- Foot that joins the rod end of an actuator to a moving roll stand.
- Datum: the mounting face. Two M10 bolts, 94 mm apart on a line under the pivot, hold it down.
- The pivot's axis is 40 mm above that face and parallel to the line of bolts.
- Pivot pin: 16 mm across, with 62.6 mm between its two retaining clips.
- Rod end: ball 21 mm wide, eye 34 mm across and 16 mm wide. It swings about the pin and tilts up to 9 degrees sideways.
- Load: 2,066 N at peak, parallel to the mounting face and square to the pin, reversing.
- The pin must come out sideways with the foot bolted down.
- 300 a year, in a dry hall.

The load acts 40 mm above the stand and tries to tip the foot: 2,066 N x 40 mm = 83 N m. A foot 36 mm wide gives the bolts a lever of 18 mm, so each M10 bolt takes 2.3 kN. The foot is 120 mm long and 16 mm thick. Beside the ears it then bends at only 24 MPa, so aluminium will do. It is milled from 60 x 40 mm bar and painted.

Two ears, each 20 mm thick, stand 22 mm apart. That leaves the ball 0.5 mm each side and still lets the eye tilt 9 degrees, even with the ball against one ear. They measure 62 mm overall, to suit the pin's clips, and are reamed in line. The pin presses on them with 2,066 / (2 x 20 x 16) = 3.2 MPa.

The foot's top is 24 mm below the axis, 7 mm clear of the eye. The bolt slots, 11 x 14 mm, allow for error in the stand's holes.

CAD program (build123d, mm):

```python
"""Front bracket. The origin is on the pivot's axis, midway between the ears; the mounting face is at z = -40."""

import math
from build123d import *

AXIS_HEIGHT = 40
EDGE = 0.5
CORNER = 1
PIN_D = 16
FOOT_W, EAR_R, EAR_GAP, EARS_W, EAR_ROOT_Z, FOOT_SLOT_W = 36, 16, 22, 62, -20, 11
FRONT_FOOT = dict(length=120, thick=16, pitch=94, slot=14)


def chamfered(points):
    """A closed outline of (diameter, z, chamfer) as plain (radius, z) corners."""
    corners, out = [Vector(p[0] / 2, p[1]) for p in points], []
    for k, (here, point) in enumerate(zip(corners, points)):
        neighbours = (corners[k - 1], corners[(k + 1) % len(points)])
        out += [here + (other - here).normalized() * point[2] for other in neighbours] if any(point[2:]) else [here]
    return [(p.X, p.Y) for p in out]


def half_section(outside, inside):
    inside = inside or [(0, outside[0][1]), (0, outside[-1][1])]
    with BuildSketch(Plane.XZ) as section:
        Polygon(*chamfered(outside + inside[::-1]), align=None)
    return section.sketch


def sink(places, way, outline):
    """Cuts a hole of that outline, (diameter, depth), at each place of the piece being built."""
    for place in places:
        plane = Plane(place, z_dir=way)
        revolve(plane.location * half_section(outline, [(0, 0)] + [(0, outline[-1][1])] * bool(outline[-1][0])), Axis(place, way), mode=Mode.SUBTRACT)


def bore(d, depth, far_edge=0.0):
    """The outline of a flat-bottomed or through hole with a lead-in."""
    return [(d + 2 * EDGE, 0), (d, EDGE), (d, depth - far_edge)] + [(d + 2 * far_edge, depth)] * bool(far_edge)


def ear_flank():
    """Where an ear's sloping flank leaves the foot's edge, and where it meets the round top: (y, z) about the pin."""
    angle = math.atan2(EAR_ROOT_Z, FOOT_W / 2) + math.acos(EAR_R / math.hypot(EAR_ROOT_Z, FOOT_W / 2))
    return (FOOT_W / 2, EAR_ROOT_Z), (EAR_R * math.cos(angle), EAR_R * math.sin(angle))


def bracket(length, thick, pitch, slot):
    (root_y, root_z), (top_y, top_z) = ear_flank()
    foot_top = thick - AXIS_HEIGHT
    with BuildPart() as clevis:
        with BuildSketch(Plane.YZ):
            with BuildLine():
                Polyline((-top_y, top_z), (-root_y, root_z), (-root_y, foot_top), (root_y, foot_top), (root_y, root_z), (top_y, top_z))
                ThreePointArc((top_y, top_z), (0, EAR_R), (-top_y, top_z))
            make_face()
        extrude(amount=EARS_W / 2, both=True)
        Box(EAR_GAP, FOOT_W, 2 * AXIS_HEIGHT, mode=Mode.SUBTRACT)
        with BuildSketch(Plane.XY.offset(-AXIS_HEIGHT)):
            RectangleRounded(length, FOOT_W, CORNER)
            with GridLocations(pitch, 0, 2, 1):
                SlotOverall(slot, FOOT_SLOT_W, mode=Mode.SUBTRACT)
        extrude(amount=thick)
        sink([(EARS_W / 2, 0, 0)], (-1, 0, 0), bore(PIN_D, EARS_W))
    return clevis.part


result = bracket(**FRONT_FOOT)
```
